Four of these hold the covers over a robot's drive wheels; we need 400 a year. Each joins a level chassis plate to a point on the outer skin.

Take the skin's outer face at the screw as x = 0, with x pointing outward, and the plate's top as height 0. The cover's screw is M3, level, at height 55. Behind the skin come 3 mm of cover and a 2 mm rubber washer of 12 mm diameter, so your seat is at x = -5. The screw's tip reaches x = -8.3. The plate has an M5 thread at x = -46 and ends at about x = -29 at the front two clips and x = -24.5 at the rear two.

Someone pushing a dead robot by its side can put 120 N on two of these points, so allow 60 N inward at the screw. Indoor use, with wet cleaning of the floor.

The clip has to bridge up to 29 mm of open air between the plate's edge and the skin, then present an upright seat. One strip of 4 mm steel does it with two bends. I cut it by laser, fold it, and zinc it against the damp of floor cleaning.

The foot lies on the plate with a 5.5 mm hole for the M5 screw. From there the leg slopes outward and up, past the plate's edge, and ends in an upright tab behind the washer. The tab carries a tapped M3 hole, and the screw reaches 3.3 mm into it, which gives six threads, so no nut has to be held behind a closed cover.

The strip is 14 mm wide, a little more than the rubber washer. The push makes 60 N x 53 mm = 3.2 N m. At the foot's hole, where 8.5 mm of width is left, that is 140 MPa, against a yield of 235. The hole is what sets the thickness: a 3 mm strip would see about 250 MPa there, and miss its load by 7%.

The model, in OpenSCAD:

```openscad
// Base clip.

$fn = 96;

WALL = 3;
BASE_SCREW_Z = 90;
PAD_T = 2;
CHASSIS_Z = 30;
CHASSIS_T = 5;
CHASSIS_TOP = CHASSIS_Z + CHASSIS_T;
CLIP_T = 4;  // at 3 the strip would yield at the foot's hole
CLIP_W = 14;
BASE_CLIP_REACH = 46;
CLEAR_5 = 5.5;  // clearance hole

CLIP_DEEP = WALL + PAD_T + CLIP_T / 2;
BASE_CLIP_H = BASE_SCREW_Z - CHASSIS_TOP;
BASE_CLIP_FOOT = -BASE_CLIP_REACH;
BASE_CLIP = [
    [BASE_CLIP_FOOT - 7, CLIP_T / 2],
    [BASE_CLIP_FOOT + 10, CLIP_T / 2],
    [-CLIP_DEEP, BASE_CLIP_H - 14],
    [-CLIP_DEEP, BASE_CLIP_H + 6]
];

// The area above a middle line of (x, z) corners, run on past both ends,
// with its corners rounded and its edge moved out by grow.
module above(path, radius, grow) {
    run_on = 5 * radius;
    start = path[0] - [run_on, 0];
    end = path[len(path) - 1] + [0, run_on];
    offset(r = radius + grow)
        offset(delta = -radius)
            polygon([start, each path, end, [start.x, end.y]]);
}

// A strip bent along a middle line of (x, z) corners, with an inside radius of one thickness.
// The line starts level and ends upright.
module bent(path, thickness, width) {
    start = path[0];
    end = path[len(path) - 1];
    radius = 1.5 * thickness;
    rotate([90, 0, 0])
        linear_extrude(width, center = true)
            intersection() {
                difference() {
                    above(path, radius, thickness / 2);
                    above(path, radius, -thickness / 2);
                }
                // square ends
                translate([start.x, start.y - thickness])
                    square([end.x - start.x + thickness, end.y - start.y + thickness]);
            }
}

difference() {
    bent(BASE_CLIP, CLIP_T, CLIP_W);

    // chassis screw, through the foot
    translate([BASE_CLIP_FOOT, 0, 0])
        cylinder(d = CLEAR_5, h = 4 * CLIP_T, center = true);

    // cover screw, through the upright end
    translate([-12, 0, BASE_CLIP_H])
        rotate([0, 90, 0])
            cylinder(d = 3, h = 12);
}
```
